- Closes the open back of a robot's shoulder and holds the conduit elbow through which all cables of the arm enter.
- It seats on a flat ring, 110 outside and 91 inside, with four M4 threads on Ø99 at 45° to the arm.
- The conduit elbow sits on the shoulder axis: M25 thread 9 long, body Ø33. Its lock nut inside is 30 across flats and 5 high.
- The elbow must keep its heading while the conduit loop swings with the arm.
- Polishing dust and coolant mist outside; people brush past it.
- It comes off for work on the cables.
- Make 200 a year.

A mould would cost more than a year's covers, so I print it in PA12 powder, which also lets the wall vary freely.

It is a dome 16 high, with little to catch a sleeve. The middle is flat over Ø44, so the Ø33 elbow seats fully. The wall there is 3 mm: with the 5 mm nut that takes 8 of the 9 mm of thread. The hole is 25.4.

The room inside is Ø85 at the foot, which leaves a rim 12.5 wide for the screws. Their heads lie in Ø8 pockets and bear on 4 mm of nylon. Their tops are thus 8 above the seat, so the rim rises straight to 8 and only then curves in. That makes the dome over 9 high at the heads' outer edge, and they sink fully. With a curve from 4 it would be under 6 high there, and an edge of each head would stand 2 proud and could catch a sleeve.

A printed face can be some 0.3 out of flat, so bare on the metal ring it would let in the mist, as would the elbow bare on the nylon. I bed both in silicone: a 1.5 mm bead round the ring, on the 1.75 mm between its mouth and the screw holes, and another under the elbow. The first is renewed whenever the cover comes off.

The model, in CadQuery:

```python
"""Shoulder cover. Its foot and the conduit elbow are bedded in silicone."""

import cadquery as cq

CLEAR = {3: 3.4, 4: 4.5, 5: 5.5, 6: 6.6, 8: 9, 10: 11, 12: 14}
SHOULDER_BACK_R = 55
SHOULDER_MOUTH = 91
SHOULDER_COVER_H, SHOULDER_COVER_PCD, SHOULDER_COVER_FLAT, COVER_WALL = 16, 99, 22, 2.5

HEADS = {3: (5.5, 2.5), 4: (7, 3), 5: (8.5, 4), 6: (10, 5), 8: (13, 6), 10: (16, 8)}  # ISO 4762: head and key
COVER_GRIP = 4  # under the heads of the covers' screws
SHOULDER_COVER_RIM = COVER_GRIP + 4  # straight up to the tops of the M4 heads, so that they sink fully


def dome(r, high):
    return (
        cq.Workplane("XZ")
        .lineTo(r, 0)
        .lineTo(r, SHOULDER_COVER_RIM)
        .spline([(SHOULDER_COVER_FLAT, high)], tangents=[(-1, 1), (-1, 0)], includeCurrent=True)
        .lineTo(0, high)
        .close()
        .revolve(360, (0, 0), (0, 1))
    )


cover = (
    dome(SHOULDER_BACK_R, SHOULDER_COVER_H)
    .cut(dome(SHOULDER_MOUTH / 2 - 3, SHOULDER_COVER_H - COVER_WALL - 0.5))
    .copyWorkplane(cq.Workplane("XY", origin=(0, 0, SHOULDER_COVER_H)))
    .hole(25.4)
    .copyWorkplane(cq.Workplane("XY", origin=(0, 0, SHOULDER_COVER_H)))
    .polarArray(SHOULDER_COVER_PCD / 2, 45, 360, 4)
    .cboreHole(CLEAR[4], HEADS[4][0] + 1, SHOULDER_COVER_H - COVER_GRIP)
)

result = cover
```
